Design the short link between the two hip axes of a walking robot: the pitch axis at the top, the roll axis 85 mm below. We need two a year, and want one piece for both legs. At the top it is carried by a bearing flange with a rim of 33.96 mm, 5 mm thick, and four M3 threads at 13 × 24 mm, the longer way along the link. A steel dog on the motor shaft turns it: a 19 mm hub with two arms, 6 mm wide, 6.5 mm thick and 32 mm over their tips. The dog needs 0.5 mm of float along the link, because the bearing tilts under load. The shaft ends 7 mm beyond the flange's face. Below, a motor plate with a groove 12.1 mm wide and 2 mm deep takes one edge of the link; its floor is 16 mm from the link's centre line, and two M4 screws, 29 and 42 mm above the roll axis, enter 7 mm. A 3 mm gauge pin passes 20 mm below the pitch axis. Peak torque is 11 N m, tilt 14 N m.

The flange's 5 mm and the 7 mm of shaft beyond it make a link 12 mm thick, which also fits the lower plate's groove. I mill it from 6061 flat bar: a round head of 38 mm, and a shank 32 mm wide that ends 22 mm short of the roll axis.

The head has a 34 mm seat, 5 mm deep, that centres the link on the flange's rim. The dog's slot goes through the 7 mm floor. It is 6.06 mm wide and 33 mm long, and runs along the link, so the dog can slide as the bearing tilts without loading the gearhead. Seat and slot are cut in one set-up, to keep them concentric.

At 11 N m each arm presses with about 440 N on 2.6 × 6.5 mm of flank, or 26 MPa, which greased aluminium can take.

Both edges are tapped M4, 8 mm deep, so the motor plate can go on either side and one piece serves both legs.

CAD program (build123d, mm):

```python
"""Hip link. The dog's slot runs along the link, which is the way that the link shifts as its bearing tilts."""

from build123d import *

HIP_LINK = 85  # hip pitch to hip roll
ADAPTER_T = 5
PLATE_T = 13
ARM_T, HEAD_R = 12, 19  # the links that the pitch joints drive
STACK = ADAPTER_T + PLATE_T
JOINT_GAP = 1
FLANGE_D, FLANGE_T = 34, 5
FLANGE_FACE = STACK + JOINT_GAP + FLANGE_T
FLANGE_HOLES = (13, 24)  # four M3
PIN_D = 3
PIN_AT = 13.5
PIN_HOLES = [(0, k * PIN_AT) for k in (-1, 1)]
ZERO_HOLE = (0, -20)
LEAD_IN = 0.5
DOG_D = 19
DOG_L = 32
DOG_W = 6
DOG_FLOAT, DOG_PLAY = 0.5, 0.06  # room at its ends and faces, and between its flanks
DOG_TIP_R = 2.2
MOUTH_R = 2
DOG_ROOM = DOG_D + 3 * DOG_FLOAT
BLEND_R = 8
LAP_HOLES = (29, 42)  # two M4, from the axis of the plate's motor
LAP_THREAD = 8  # the lap screws enter 7 mm and are tightened to 3 N m
LAP_START = 22
GROOVE_DEPTH = 2
BAR = 16  # square section of the thigh, and the ankle link's depth fore and aft
ROLL_FACE = FLANGE_FACE + BAR / 2  # gearhead face, behind the leg's centre line
ARM_W = 2 * (ROLL_FACE - STACK + GROOVE_DEPTH)  # hip link and shank, fore and aft
CLEAR = {3: 3.4, 4: 4.5, 5: 5.5}
TAP_DRILL = {3: 2.5, 4: 3.3, 5: 4.2}
PITCH = {3: 0.5, 4: 0.7, 5: 0.8}


def grid(dx, dy):
    return [(i * dx / 2, k * dy / 2) for i in (-1, 1) for k in (-1, 1)]


ON_BASE = (Align.CENTER, Align.CENTER, Align.MIN)
HANGING = (Align.CENTER, Align.CENTER, Align.MAX)


def rims(part, radius, z):
    """The round edges of that radius at that height."""
    return [e for e in part.edges().filter_by(GeomType.CIRCLE) if abs(e.radius - radius) < 1e-3 and abs(e.arc_center.Z - z) < 1e-3]


def tapped_hole(size, depth):
    """A blind tapped hole below z = 0, drilled three pitches deeper than its thread."""
    with BuildPart() as hole:
        Cylinder(size / 2, depth, align=HANGING)
        Cylinder(TAP_DRILL[size] / 2, depth + 3 * PITCH[size], align=HANGING)
    return hole.part


def paddle(width, length):
    """A round head with a narrower shank that runs downward."""
    with BuildSketch() as outline:
        Circle(HEAD_R)
        Rectangle(width, length, align=(Align.CENTER, Align.MAX))
        fillet([v for v in outline.vertices() if abs(abs(v.X) - width / 2) < 1e-3 and abs(v.Y) < HEAD_R], BLEND_R)
    return outline.sketch


def flange_holes(thickness, pins=PIN_HOLES):
    """What a link loses for its flange's screws and pins, and its zeroing hole."""
    with BuildPart() as holes:
        for places, d in ((grid(*FLANGE_HOLES), CLEAR[3]), ([*pins, ZERO_HOLE], PIN_D)):
            with Locations(*places):
                Cylinder(d / 2, thickness, align=ON_BASE)
    return holes.part


def tapped_paddle(width, length, threads, depth):
    """The blank of a link that a pitch joint drives. threads: the mouths of its M4 holes."""
    with BuildPart() as blank:
        extrude(paddle(width, length), ARM_T)
        with Locations(*[Plane((x, y, ARM_T / 2), z_dir=out).location for x, y, out in threads]):
            add(tapped_hole(4, depth), mode=Mode.SUBTRACT)
    return blank.part


def dog_outline(hub, length, width, root):
    """A round hub with two arms along y."""
    with BuildSketch() as outline:
        Circle(hub / 2)
        RectangleRounded(width, length, DOG_TIP_R)
        fillet([v for v in outline.vertices() if abs(abs(v.X) - width / 2) < 1e-3 and abs(v.Y) < hub / 2], root)
    return outline.sketch


def dog_slot():
    return dog_outline(DOG_ROOM, DOG_L + 2 * DOG_FLOAT, DOG_W + DOG_PLAY, MOUTH_R)


def edge_threads(reach):
    """Both edges are tapped for the roll plate, so that one piece serves either leg."""
    return [(k * ARM_W / 2, y - reach, (k, 0, 0)) for k in (-1, 1) for y in LAP_HOLES]


with BuildPart() as link:
    add(tapped_paddle(ARM_W, HIP_LINK - LAP_START, edge_threads(HIP_LINK), LAP_THREAD))
    with Locations((0, 0, ARM_T)):
        Cylinder(FLANGE_D / 2, FLANGE_T, align=HANGING, mode=Mode.SUBTRACT)
    chamfer(rims(link, FLANGE_D / 2, ARM_T), LEAD_IN)
    extrude(dog_slot(), ARM_T, mode=Mode.SUBTRACT)
    add(flange_holes(ARM_T, pins=()), mode=Mode.SUBTRACT)

result = link.part
```
